- A heavy robot is moved by fork truck. One of these on each side takes a tine, and is removed afterwards.
- Tines: 120 × 50 mm, 1,200 mm long.
- Mounting: two steel lugs on the robot's side, 25 mm thick, 90 mm wide and 110 mm high, with centres 335 mm apart along the tine. The pocket is joined to their outer faces.
- Each lug is held by two M16 screws, 32 mm above its centre. Their heads, 24 mm across, must stay free for a key.
- Load: half of 4.2 t, or 21 kN, upward.
- Painted, used outdoors now and then.
- Two per robot, 800 a year.

A tine wants a closed channel, and stock rectangular tube is one already. I saw 150 × 80 × 8 mm tube in S355 to 850 mm and do nothing more to it before welding and painting.

The opening is 134 × 64 mm. That leaves 14 mm of play across and 14 in height, so a driver can enter without exact aim. The tine is nearly as wide as the opening, so it lifts close to the side walls and not in the middle of the roof.

At 850 mm the tube reaches past both lugs and keeps the tine in line. With its top 2 mm below the lugs' centres, the 80 mm height leaves 22 mm under the screw heads. The 8 mm wall gives the fillet welds to the thick lugs enough metal.

The model, in FreeCAD:

```python
"""Fork pocket."""

import FreeCAD as App
import Part
from FreeCAD import Vector

POCKET_L = 850
POCKET_W = 150
POCKET_H = 80
POCKET_WALL = 8


def block(width, height, start, end, radius):
    """Bar along x, centred on the x axis, with its four long edges rounded."""
    bar = Part.makeBox(end - start, width, height, Vector(start, -width / 2, -height / 2))
    long_edges = [
        e for e in bar.Edges
        if abs(e.Vertexes[0].X - e.Vertexes[1].X) > (end - start) / 2
    ]
    return bar.makeFillet(radius, long_edges)


outer = block(POCKET_W, POCKET_H, -POCKET_L / 2, POCKET_L / 2, 2 * POCKET_WALL)
inner = block(POCKET_W - 2 * POCKET_WALL, POCKET_H - 2 * POCKET_WALL, -POCKET_L / 2, POCKET_L / 2, POCKET_WALL)

result = outer.cut(inner)
Part.show(result)
```
